- Finger joints of a child's hand prosthesis turn on 2.5 mm stainless pins. This piece runs on the pin and keeps a coil spring centred while the joint is put together.
- It sits in a nylon tongue of two webs, each 2.65 mm thick, with 3.5 mm between them: 8.8 mm overall. The webs' holes will be reamed to suit. The smallest web is 7 mm across.
- A fork with a 9.3 mm slot closes over both ends.
- The spring lies between the webs. Its inside is 4.55 mm across, and about 4.4 mm when the joint is closed.
- The joint swings through 70°, without grease, in sweat and sand.
- In a sideways knock one web pulls with 332 N. The nylon bears 48 MPa.
- Children handle the product, so no lead.
- 1,200 a year.

A bare 2.5 mm pin would press on the web with 332 / (2.5 × 2.65) = 50 MPa, over the nylon's limit. A bush 4 mm across, which bears on 2.45 mm of each web beside its chamfer, brings that down to 34 MPa. It still leaves 1.5 mm of nylon round the hole in the smallest web, and 0.4 mm of room inside the closed spring.

Phosphor bronze runs dry on stainless steel. The bar must be CuSn8, which has no lead added; free-cutting phosphor bronze holds about 4% of it. The piece is a plain tube, so it is turned from bar.

The bore is 2.6 mm, free on the pin. The length is 8.8 mm, flush with both webs, so the fork's cheeks shut it in. It goes into holes 0.02 mm smaller than itself, a press light enough for thin nylon. Chamfers of 0.2 mm at the edges lead it through the first web, the spring and the second web in one stroke.

The model, in FreeCAD:

```python
"""Arbor."""

import FreeCAD as App
import Part
from FreeCAD import Vector

LARGE = {"gap": 3.5, "web": 2.65, "arbor": 4}
PIN_FREE = 2.6
ARBOR_CHAMFER = 0.2


def tongue_width(size):
    return size["gap"] + 2 * size["web"]


size = LARGE
width = tongue_width(size)

# the bush of a hinge: it holds the spring in the tongue before the fork goes on, and spreads the pin's load over both webs
bush = Part.makeCylinder(size["arbor"] / 2, width, Vector(0, 0, -width))
rims = [e for e in bush.Edges if isinstance(e.Curve, Part.Circle)]
bush = bush.makeChamfer(ARBOR_CHAMFER, rims)
hole = Part.makeCylinder(PIN_FREE / 2, width + 2, Vector(0, 0, -width - 1))

result = bush.cut(hole)
Part.show(result)
```
